This carries the mains side of a machine's electrics and closes the right half of the cabinet's back and its side. It is wired on the bench, then slid in from the right. 60 a year.

x from the frame's middle, z from the floor, y forward from two posts' front faces. Posts: M5 threads at x 100 and 1120, z 160 and 550. Frame tubes bound z 130 to 600. The front leg spans x 1180 to 1280, its rear face at y 300. The loom enters from the side at y 227, z 300, through an 80 mm grommet.

Units, 4.3 kg together, have a 4.5 lug hole above and below centre (x, z, ± distance): breaker 1000, 480, 49.5; filter 850, 460, 82; contactors 760 and 700, 480, 47; relay 540, 480, 57; spindle driver 420, 460, 72; valves 300 and 230, 460, 62; terminals 800 and 400, 220, 29.5.

Back and side wall are one sheet with a single fold, so the corner needs no joint and the whole goes in as a wired unit. It is laser cut and folded from 4 mm galvanised steel. The zinc is left bare, so the units' lugs and the earth lead meet metal. The earth lead has a tapped M4 hole to itself, in the side wall at y 100, z 200. If it shared the post screw at x 1120, z 160, it couldn't be fitted on the bench and would come off whenever the plate is unscrewed.

The thickness comes from the threads: 4 mm gives M4 nearly six turns, and twenty tapped holes take the ten units without nuts behind. Four 5.5 mm holes meet the posts.

The sheet is 468 mm high in the 470 mm between the tubes, so it slides in with 1 mm above and below. The side wall stands at x 1190 to 1194 and ends at y 299, 1 mm short of the leg, which closes the corner there. The loom's 80 mm hole is in this wall, so cables can be led in after the plate is in place. The back begins at x 1 to leave room for the other half.

The model, in FreeCAD:

```python
"""Mains plate. x and z are the brief's; y runs rearward from the back's front face, so the posts' front faces lie at y 4.
LEG_YS, CROSS_YS, PLATE_FACE and LOOM_Y are measured rearward from the machine's front."""

import math

import FreeCAD as App
import Part
from FreeCAD import Vector

CLEAR = {3: 3.4, 4: 4.5, 5: 5.5, 6: 6.6, 8: 9}
TAPPED_T = 4
TUBE_W = 100
TUBE_H = 80
LOW_Z, HIGH_Z = 90, 640  # centres of the lower and upper tubes
MID_Z = (LOW_Z + HIGH_Z) / 2
LEG_H = HIGH_Z - LOW_Z - TUBE_H
LEG_YS = (92, 892, 1692)
CROSS_YS = (92, 492, 1192, 1872)
POST_SCREW_ZS = (160, 550)
CROSS_SCREW_XS = (100, 1120)
PLATE_FACE = CROSS_YS[1] - TUBE_W / 2 - TAPPED_T
GEAR_SIZES = {"Servo drive": (55, 170, 170), "Motion controller": (200, 120, 45), "Power supply": (115, 215, 30), "Circuit breaker": (72, 85, 70), "Mains filter": (70, 150, 60),
              "Contactor": (45, 80, 90), "Safety relay": (45, 100, 115), "Terminal row": (220, 45, 45), "Table valve": (27, 110, 50), "Spindle driver": (70, 130, 60),
              "Charging transformer": (100, 130, 110), "Thyristor module": (60, 125, 55), "Discharge unit": (150, 60, 40), "Freewheel diode": (50, 92, 52), "Weld monitor": (45, 70, 50),
              "Industrial PC": (260, 200, 75)}
GEAR = [*[("Servo drive", -1020 + 90 * k, 450) for k in range(4)], ("Motion controller", -500, 470), ("Power supply", -250, 440), ("Terminal row", -880, 220),
        ("Circuit breaker", 1000, 480), ("Mains filter", 850, 460), ("Contactor", 760, 480), ("Contactor", 700, 480), ("Safety relay", 540, 480), ("Terminal row", 800, 220),
        ("Terminal row", 400, 220), ("Spindle driver", 420, 460), ("Table valve", 300, 460), ("Table valve", 230, 460)]
WIREWAY_Z = 300
WALL_X = 1194
LOOM_Y = 215
LOOM_HOLE = 80
WALL_EARTH = (-96, 200)  # y, z of the side wall's M4 thread, for the earth lead alone


def both(half, middle=0):
    return middle - half, middle + half


def drill(axis, places, d, span):
    """Cylinders to cut along X at (y, z) places, or along Y at (x, z) places."""
    low, high = span
    if axis == "X":
        return [Part.makeCylinder(d / 2, high - low, Vector(low, y, z), Vector(1, 0, 0)) for y, z in places]
    return [Part.makeCylinder(d / 2, high - low, Vector(x, low, z), Vector(0, 1, 0)) for x, z in places]


def folded(path, span, t):
    """Sheet inside a path that runs along x and turns towards -y, bent to an inside radius of one thickness."""
    (x0, y1), (x1, _), (_, y0) = path
    low, high = span
    cx, cy = x1 - 2 * t, y1 - 2 * t  # centre of the bend

    def at(x, y):
        return Vector(x, y, low)

    def line(a, b):
        return Part.LineSegment(a, b).toShape()

    def bend(r):
        k = r * math.sqrt(0.5)
        return Part.Arc(at(cx, cy + r), at(cx + k, cy + k), at(cx + r, cy)).toShape()

    outline = Part.Wire([
        line(at(x0, y1), at(cx, y1)),
        bend(2 * t),
        line(at(x1, cy), at(x1, y0)),
        line(at(x1, y0), at(x1 - t, y0)),
        line(at(x1 - t, y0), at(x1 - t, cy)),
        bend(t),
        line(at(cx, y1 - t), at(x0, y1 - t)),
        line(at(x0, y1 - t), at(x0, y1)),
    ])
    return Part.Face(outline).extrude(Vector(0, 0, high - low))


path = [(1, TAPPED_T), (WALL_X, TAPPED_T), (WALL_X, LEG_YS[0] + TUBE_W / 2 + 1 - PLATE_FACE)]
plate = folded(path, both(LEG_H / 2 - 1, MID_Z), TAPPED_T)

holes = drill("X", [(LOOM_Y - PLATE_FACE, WIREWAY_Z)], LOOM_HOLE, (TAPPED_T, WALL_X))
holes += drill("X", [WALL_EARTH], 4, (TAPPED_T, WALL_X))
holes += drill("Y", [(x, z) for x in CROSS_SCREW_XS for z in POST_SCREW_ZS], CLEAR[5], (0, TAPPED_T))
holes += drill("Y", [(x, v) for name, x, z in GEAR if x > 0 for v in both(GEAR_SIZES[name][1] / 2 + 7, z)], 4, (0, TAPPED_T))
for hole in holes:
    plate = plate.cut(hole)

result = plate
Part.show(result)
```
